Users see this part as four NEMA 5-15R outlets in a row on the rear of a rack power strip. Datum: middle of the row, z = 0 on the outside of the 1.2 mm wall, outwards positive, in mm.

Wall windows sit at x ±15.875 and ±47.625: 33 round, 29.2 over upright flats. Tapping screws 2.9×9.5 come through the wall at (-31.75, 12.3) and (31.75, -12.3).

From each outlet's centre, neutral is at (2.5, 6.35), line at (2.5, -6.35) and earth at (-9.4, 0).

Behind, a housing is joined on for good. Its rim is 126.6×34.4 outside, 123×30.8 inside, at z -3 before joining, with a 0.4 mm ridge on it that melts in the joint and lets the housing move up by as much; its barriers top out at z -9, y ±3.95, also before joining. Contact strips stand in it and move up with it, their spines' upper edges at z -11.4 before joining. Terminals are pushed onto them from behind at (2.5, ±8.45) and (-2.4, 2.8) from the middle.

A plug pushes with 67 N. Dry room, 15,000 a year.

Flame-retardant polycarbonate suits a live part that gets knocked by plugs, and it welds ultrasonically to the housing. The face is injection moulded with the show side in the cavity.

Four bosses, 32.4 mm round and 28.6 mm over the flats, pass the windows with 0.3 mm all round and stand 3.5 mm proud. A 1.4 mm plate bears on the inside of the steel. Neutral slots are 8.8 mm long and line slots 7.2 mm, so a polarised plug fits one way only. Funnels of 1.2 mm at 45 degrees lead the blades in.

Behind the slots, walls reach down to the housing's barriers and give every jaw its own pocket. Other ribs end 0.1 mm above the strips once the weld has sunk 0.4 mm. They hold the strips down when a plug is pulled or a terminal is pushed on. A 1 mm step centres the housing. Each screw gets a 5.8 mm boss with a tapered pilot hole.

The model, in CadQuery:

```python
"""Gang face."""

from math import radians, sin
import cadquery as cq

SHEET = 1.2
TAB_T = 0.8
GANG = {"outlets": 4, "pitch": 31.75, "length": 126.6, "screws": [(-31.75, 12.3), (31.75, -12.3)], "panel": 0}
FACE_D, FACE_W, FACE_PROUD, FACE_WALL = 32.4, 28.6, 3.5, 2
BLADE_X, BLADE_Y, EARTH_X = 2.5, 6.35, -9.4
NEUTRAL_SLOT, LINE_SLOT, SLOT_W, EARTH_HOLE, FUNNEL = 8.8, 7.2, 2.2, 5.3, 1.2
BLOCK_H = 34.4
BLOCK_WALL = 1.8
SEAM_Z = -2.6
STEP = 1
DIRECTOR = 0.4  # the ridge on the housing's rim; it melts in the ultrasonic weld, and the housing sinks toward the face by this much
RIB, RIB_L, TAB_RIB_L = 1.3, 21, 5
BARRIER_Z = -9
POCKET_X, POCKET_L = -4.8, 15  # the walls that part the three jaws of an outlet
BOSS_D = 5.8
PILOT_D, PILOT_L = 2.45, 9
DRAFT = 0.5
BLADE_JAWS = {"t": TAB_T, "gap": 0.45, "root": (0.85, 1.7), "width": 11, "tab": 0}  # 16 N on a blade of 1.4, and still elastic on one of 1.9
EARTH_JAWS = {"t": TAB_T, "gap": 3.5, "root": (2.4, 2.4), "width": 5.5, "tab": 7}  # 10 N on the pin
SPINE_Z = (-16.8, -11.4)


def below(z):
    """A workplane at z that looks down; x stays, y is mirrored."""
    return cq.Workplane(cq.Plane(origin=(0, 0, z), xDir=(1, 0, 0), normal=(0, 0, -1)))


def outlet_xs(block):
    return [(i - (block["outlets"] - 1) / 2) * block["pitch"] for i in range(block["outlets"])]


STRIP_PLACES = [
    cq.Location((BLADE_X, BLADE_Y, 0)),
    cq.Location((BLADE_X, -BLADE_Y, 0), (0, 0, 1), 180),
    cq.Location((EARTH_X, 0, 0)),
]  # neutral, line, earth


def tabs():
    """The x and y of each strip's tab in its block."""
    kinds = (BLADE_JAWS, BLADE_JAWS, EARTH_JAWS)
    return [
        (place * cq.Location((jaws["tab"], jaws["root"][1] + jaws["t"] / 2, 0))).toTuple()[0][:2]
        for place, jaws in zip(STRIP_PLACES, kinds)
    ]


def outlet_boss(d, across, height):
    cone = cq.Solid.makeCone(d / 2, d / 2 - height * sin(radians(1)), height)
    return (
        cq.Workplane("XY")
        .rect(across, 2 * d)
        .extrude(height, taper=1)
        .intersect(cq.Workplane(obj=cone))
        .faces(">Z")
        .edges()
        .fillet(0.5)
    )


block = GANG

outlets = [(x, 0) for x in outlet_xs(block)]
gaps = [(x + block["pitch"] / 2, 0) for x, _ in outlets[:-1]]
screws = [(x, -y) for x, y in block["screws"]]
top = block["panel"] + FACE_PROUD
back, reach = SEAM_Z - STEP, SEAM_Z - STEP - SPINE_Z[1] - DIRECTOR - 0.1
boss = outlet_boss(FACE_D, FACE_W, SHEET + top)
hollow = outlet_boss(FACE_D - 2 * FACE_WALL, FACE_W - 2 * FACE_WALL + 1, top - FACE_WALL - back)

face = (
    cq.Workplane("XY", origin=(0, 0, SEAM_Z))
    .rect(block["length"], BLOCK_H)
    .extrude(-SHEET - SEAM_Z)
    .edges("|Z")
    .fillet(3)
)

# the step that locates the body for welding
step = (
    below(SEAM_Z)
    .rect(block["length"] - 2 * BLOCK_WALL - 0.2, BLOCK_H - 2 * BLOCK_WALL - 0.2)
    .extrude(STEP)
    .edges("|Z")
    .fillet(1.2)
)
face = face.union(step)

for x, _ in outlets:
    face = face.union(boss.translate((x, 0, -SHEET)))
for x, _ in outlets:
    face = face.cut(hollow.translate((x, 0, back)))

# ribs that hold the strips down
face = face.union(below(back).pushPoints(gaps).rect(RIB, RIB_L).extrude(reach, taper=DRAFT))

# cross ribs that back the tabs when a terminal is pushed on
*poles, earth = [(0, -y) for _, y in tabs()]
face = face.union(below(back).pushPoints(poles).rect(TAB_RIB_L, RIB).extrude(reach, taper=DRAFT))
# only on its tab's side, clear of the body's barrier
face = face.union(
    below(back)
    .moveTo(earth[0] - TAB_RIB_L / 4, earth[1])
    .rect(TAB_RIB_L / 2, RIB)
    .extrude(reach, taper=DRAFT)
)

# walls down to the barriers give each pole its own pocket
wall_h = top - FACE_WALL - BARRIER_Z - DIRECTOR - 0.2
face = face.union(
    below(top - FACE_WALL)
    .pushPoints([(x + POCKET_X, 0) for x, _ in outlets])
    .rect(RIB, RIB_L)
    .extrude(wall_h, taper=DRAFT)
)
face = face.union(
    below(top - FACE_WALL)
    .pushPoints([(x + POCKET_X + POCKET_L / 2, 0) for x, _ in outlets])
    .rect(POCKET_L, RIB)
    .extrude(wall_h, taper=DRAFT)
)

face = face.union(below(back).pushPoints(screws).circle(BOSS_D / 2).extrude(reach, taper=DRAFT))
for x, y in block["screws"]:
    pilot = cq.Solid.makeCone(
        PILOT_D / 2 - 0.05, PILOT_D / 2 + 0.05, PILOT_L, cq.Vector(x, y, -SHEET - PILOT_L)
    )
    face = face.cut(cq.Workplane(obj=pilot))

for length, y in ((NEUTRAL_SLOT, BLADE_Y), (LINE_SLOT, -BLADE_Y)):
    slots = (
        cq.Workplane("XY", origin=(0, 0, top))
        .pushPoints([(x + BLADE_X, y) for x, _ in outlets])
        .rect(length, SLOT_W)
        .extrude(-FACE_WALL)
    )
    funnels = (
        below(top)
        .pushPoints([(x + BLADE_X, -y) for x, _ in outlets])
        .rect(length + 2 * FUNNEL, SLOT_W + 2 * FUNNEL)
        .extrude(FUNNEL, taper=45)
    )
    face = face.cut(slots).cut(funnels)

earth_hole = (
    cq.Workplane("XY", origin=(EARTH_X, 0, top))
    .moveTo(0, -EARTH_HOLE / 2)
    .threePointArc((EARTH_HOLE / 2, 0), (0, EARTH_HOLE / 2))
    .hLine(-EARTH_HOLE / 2)
    .vLine(-EARTH_HOLE)
    .close()
    .extrude(-FACE_WALL)
)
for x, _ in outlets:
    face = face.cut(earth_hole.translate((x, 0, 0)))

result = face
```
